- Holds a motor controller upright in front of a robot's steering unit, under a hood.
- Datum: midpoint between two M5 tapped holes in the steering unit's vertical front face, 86 mm apart on a level line.
- That face is flat for 50 mm each side, and from 27 mm below the holes to 7 mm above. Higher up there is nothing to bolt to.
- Controller: 125 mm wide, 85 high, 25 deep, 0.4 kg. Its centre is 92 mm above the datum. Four M4 screws, 114 × 70 mm apart, go in from the front; the back is out of reach once it is mounted.
- Shocks of 5 g.
- Room: 105 mm each side; the floor is 43 mm below the datum; the hood's front wall is 31 mm ahead of the seat at the height of the controller's top edge, and farther lower down; plugs leave at the controller's top edge.
- Sheltered from rain, but damp.
- Quantity: 100 a year.

Seat and controller are parallel, so a flat plate is enough, with no fold to go out of square. It is laser-cut from 3 mm 5052-H32 and tumbled. Plate and controller are 28 mm deep together, which leaves 3 mm to the hood.

The plate stands free above the seat's upper edge. A 5 g shock on 0.4 kg is 20 N, 85 mm above that edge: 1.7 N m on a section about 110 mm wide, or 1,700 / (110 × 3² / 6) = 10 MPa.

Its upper part is 132 mm wide, which leaves 9 mm from each controller screw to the edge. It ends 48 mm above the controller's centre. Downward it narrows to 100 mm, the width of the flat seat, and ends 23 mm below the M5 holes, 20 mm above the floor.

The controller's screws cannot be held from behind, so the plate has four 5.4 mm holes for self-clinching M4 nuts. Two 5.5 mm holes take the M5 screws.

The model, in FreeCAD:

```python
"""Controller plate. The origin is at the controller's centre, on the plate's back face, 92 mm above the brief's datum; x runs sideways, y up and z forward.
CARRIER_Z (the seat's lower edge), CONTROLLER_Z, MOUNT_TOP and the second number of MOUNT_SCREW are heights above the ground."""

import FreeCAD as App
import Part
from FreeCAD import Vector

CLEAR = {3: 3.4, 4: 4.5, 5: 5.5, 6: 6.6, 8: 9, 10: 11}  # ISO 273 medium
CLINCH_HOLE = {3: 4.2, 4: 5.4, 5: 6.4}  # for self-clinching standoffs and nuts
TEE_R = 4
CARRIER_Z = 573
MOUNT_T, MOUNT_Y, MOUNT_FOOT_Y, MOUNT_TOP, MOUNT_SCREW = 3, 66, 50, 740, (43, 600)
CONTROLLER_Z, CONTROLLER_SIZE, CONTROLLER_SCREWS = 692, (125, 85, 25), [(y, z) for y in (-57, 57) for z in (-35, 35)]


def mirrored(half):
    """An outline from its +x half, listed upward."""
    return [*half, *[(-x, y) for x, y in half[::-1]]]


MOUNT_SCREWS = [(y, MOUNT_SCREW[1]) for y in (-MOUNT_SCREW[0], MOUNT_SCREW[0])]

foot, shoulder = CARRIER_Z + 4 - CONTROLLER_Z, -CONTROLLER_SIZE[1] / 2 - 6
outline = mirrored([(MOUNT_FOOT_Y, foot), (MOUNT_FOOT_Y + 3, MOUNT_SCREW[1] - CONTROLLER_Z), (MOUNT_Y, shoulder), (MOUNT_Y, MOUNT_TOP - CONTROLLER_Z)])
points = [Vector(x, y, 0) for x, y in outline]
plate = Part.Face(Part.makePolygon(points + points[:1])).extrude(Vector(0, 0, MOUNT_T))
plate = plate.makeFillet(TEE_R, [e for e in plate.Edges if e.BoundBox.ZLength > MOUNT_T / 2])

holes = [Part.makeCylinder(CLEAR[5] / 2, MOUNT_T, Vector(y, z - CONTROLLER_Z, 0)) for y, z in MOUNT_SCREWS]
holes += [Part.makeCylinder(CLINCH_HOLE[4] / 2, MOUNT_T, Vector(y, z, 0)) for y, z in CONTROLLER_SCREWS]

result = plate.cut(holes)
Part.show(result)
```
